The side frame of a tracked robot is two steel plates held apart by cross posts that also serve its suspension. One post design should fit every position, since 640 are needed a year.

- The plates are 6 mm thick, with their inner faces 108 mm apart and 15 mm holes.
- In some places a plastic sleeve with a 20 mm bore swings on the post.
- In others it is a travel stop inside a 21 mm slot.
- Elsewhere it anchors a damper whose eye is 24 mm long with a 20 mm bore, in the middle of the span. This bends the post most: 2.9 kN.
- The joints to the plates must carry the shear without relying on screw threads.
- Exposed to water and grit; the frame has to come apart for repair.

The damper's anchor decides the strength, and the other positions simply accept the same post. As a beam of 108 mm with 2.9 kN in the middle, it bends with 78 N m. A solid 19.85 mm section then carries about 100 MPa, well within C45.

That diameter runs in the 20 mm bores with 0.15 mm of play. The post is turned from bar and zinc-plated.

Each end steps down to a 14.8 mm spigot that sits in the plate's hole and takes the damper's shear, about 15 MPa on the ring round its thread. The spigot is 5 mm long in a 6 mm plate, so the bolt's flange pulls the plate against the shoulder.

Both ends are tapped M10, 22 mm deep. The drilled holes end about 30 mm from the middle, so the most heavily bent part stays solid. With both ends alike, a post can't be fitted the wrong way round.

The part in build123d (millimetres):

```python
"""Frame post."""

from functools import cache
from math import radians, sin, tan
from build123d import *

UP = (0, 0, 1)
DOWN = (0, 0, -1)
FORE = (1, 0, 0)
LEFT = (0, 1, 0)
CUT = Mode.SUBTRACT
G14, G212 = 13.157, 75.184  # ISO 228 pipe threads G1/4 and G2 1/2
PITCH = {3: 0.5, 4: 0.7, 5: 0.8, 6: 1, 8: 1.25, 10: 1.5, 12: 1.75, 16: 2, G14: 1.337, G212: 2.309}
CORE = {3: 2.5, 4: 3.3, 5: 4.2, 6: 5, 8: 6.8, 10: 8.5, 12: 10.2, 16: 14, G14: 11.8}
FRAME_IN = 54
POST_D = 19.85
PILOT_D = 14.8
PILOT_L = 5


def at(x, y, z, way=UP, across=None):
    """A place whose z points along way."""
    return Location(Plane((x, y, z), across or (FORE if abs(way[0]) < 0.9 else LEFT), way))


def face_of(edges, plane=Plane.XY):
    face = Face(Wire(edges))
    return plane * (face if face.normal_at().Z > 0 else -face)


def outline(corners, plane=Plane.XY):
    """A sketch through (u, v) or (u, v, corner radius)."""
    ends = []
    for before, (u, v, *r), after in zip([corners[-1], *corners], corners, [*corners[1:], corners[0]]):
        p = Vector(u, v)
        a, b = (Vector(*before[:2]) - p).normalized(), (Vector(*after[:2]) - p).normalized()
        half = radians(a.get_angle(b)) / 2
        ends.append((p + a * (r[0] / tan(half)), p + (a + b).normalized() * (r[0] / sin(half) - r[0]), p + b * (r[0] / tan(half))) if r else (p,))
    edges = []
    for this, following in zip(ends, [*ends[1:], ends[0]]):
        edges += [Edge.make_three_point_arc(*this)] if len(this) == 3 else []
        edges += [Edge.make_line(this[-1], following[0])] if (this[-1] - following[0]).length > 1e-6 else []
    return face_of(edges, plane)


def half_section(*corners):
    """The sketch of a turned piece, through (diameter, z) or (diameter, z, chamfer)."""
    points, flat = [], [Vector(c[0] / 2, c[1]) for c in corners]
    for k, c in enumerate(corners):
        near = (flat[k - 1], flat[(k + 1) % len(flat)])
        points += [flat[k] + (n - flat[k]).normalized() * c[2] for n in near] if len(c) == 3 else [flat[k]]
    return outline([(p.X, p.Y) for p in points], Plane.XZ)


def tapped(d, depth, *places):
    """Blind threads, drilled three pitches deeper."""
    core, deep = CORE[d], depth + 3 * PITCH[d]
    hole = Solid.revolve(half_section((0, 0), (d, 0), (d, -depth), (core, -depth), (core, -deep), (0, -deep - 0.3 * core)), 360, Axis.Z)
    add([place * hole for place in places], mode=CUT)


def tapped_ends(half):
    tapped(10, 22, at(0, 0, half), at(0, 0, -half, DOWN))


def both_halves(half):
    """A half section that is the same at both ends, from its upper half."""
    return half_section(*half, *[(d, -z, *c) for d, z, *c in half[::-1]])


def piloted(half):
    return [(PILOT_D, half), (PILOT_D, half + PILOT_L, 0.5), (0, half + PILOT_L)]


def post(half):
    revolve(both_halves([(POST_D, half, 0.4), *piloted(half)]), Axis.Z)
    tapped_ends(half + PILOT_L)


@cache
def make_frame_post():
    with BuildPart() as part:
        post(FRAME_IN)  # pivot and stop of the arms, and anchor of the dampers
    return part.part


result = make_frame_post()
```
